Side cover for the base of a white stage robot, left and right; two a year. It comes off for service.

Its outer face runs from 200 mm out and 16 mm up to 65 mm out and 265 mm up. Datum: the middle of its lower edge. Front and rear covers, 1.5 mm thick with the same slope, go on later and reach the corner ridges.

- Clips: M2 threads at ±67.5 and ±84.5 mm, 5 mm up the slope.
- A 55 × 14 mm hook pad, centred 264 mm up the slope.
- Wheels on the base's diagonals, 100 mm across, axles 50 mm up, inner faces 177 mm from the centre.
- A range sensor in the middle, 45 mm wide, up to 54 mm above the floor, looking out.
- Behind the right cover is a switch panel 122 mm wide, its top 159 mm up. Behind the left is a battery, 106 × 34 × 24 mm, changed by hand.

Both sides need an opening at the same height, one for switches and one for the battery, so a single outline serves left and right. It is laser-cut from 1.5 mm white ABS sheet, which needs neither mould nor paint.

The window is 138 × 67 mm, centred 132.5 mm up the slope. It passes the battery and leaves 8 mm each side of the switch panel. A 48 mm square notch in the lower edge clears the sensor. The wheel arches are cut in straight strokes that stay at least 5 mm from the wheel.

At the ridges the panel stops 1.8 mm short. The front and rear covers, cut by the slope, take up 1.7 mm there, so they close over its edges. Four 2.4 mm holes take the lower screws. The top needs none, as the pad holds it.

The model, in build123d:

```python
"""Skirt side."""

from functools import cache
from math import atan2, cos
from build123d import *

PANEL_T = 1.5
CLEAR = {2: 2.4, 3: 3.4, 4: 4.5}
SKIRT_FACE = ((200, 16), (65, 265))
WHEEL_ARCH = [(135, 0), (97, 36.5), (96, 78), (124.5, 107)]  # across the panel, up the panel
RIDGE_LAP = 1.8
SENSOR_WINDOW = (48, 48)
SIDE_WINDOW, SIDE_WINDOW_V = (138, 67), 132.5  # the same in the left and the right cover
HEM_CLIP_U, HEM_SCREW_PITCH, HEM_SCREW_V = 76, 17, 5


def lean(face):
    """How far a sloping face leans out from upright, in radians."""
    (r0, z0), (r1, z1) = face
    return atan2(r1 - r0, z1 - z0)


def up_slope(face, z):
    return (z - face[0][1]) / cos(lean(face))


def circles(places, d):
    with BuildSketch() as sketch:
        with Locations(*places):
            Circle(d / 2)
    return sketch.sketch


def skirt_outline(lap):
    """A skirt panel with its two half wheel arches, sensor window and hem holes; lap shortens it at the ridges."""
    (hem, _), (waist, top) = SKIRT_FACE
    length, arch_top = up_slope(SKIRT_FACE, top), WHEEL_ARCH[-1][1]
    ridge = hem + (waist - hem) * arch_top / length
    half = [*WHEEL_ARCH, (ridge - lap, arch_top), (waist - lap, length)]
    with BuildSketch() as outline:
        Polygon(*half, *[(-u, v) for u, v in reversed(half)], align=None)
        Rectangle(*SENSOR_WINDOW, align=(Align.CENTER, Align.MIN), mode=Mode.SUBTRACT)
        add(circles([(u, HEM_SCREW_V) for u in HEM_SCREWS], CLEAR[2]), mode=Mode.SUBTRACT)
    return outline.sketch


HEM_SCREWS = [s * HEM_CLIP_U + e * HEM_SCREW_PITCH / 2 for s in (-1, 1) for e in (-1, 1)]


@cache
def make_skirt_side():
    """The right one's window gives the way to the switches, the left one's to the pack."""
    with BuildPart() as panel:
        with BuildSketch():
            add(skirt_outline(RIDGE_LAP))
            with Locations((0, SIDE_WINDOW_V)):
                Rectangle(*SIDE_WINDOW, mode=Mode.SUBTRACT)
        extrude(amount=PANEL_T)
    return panel.part


result = make_skirt_side()
```
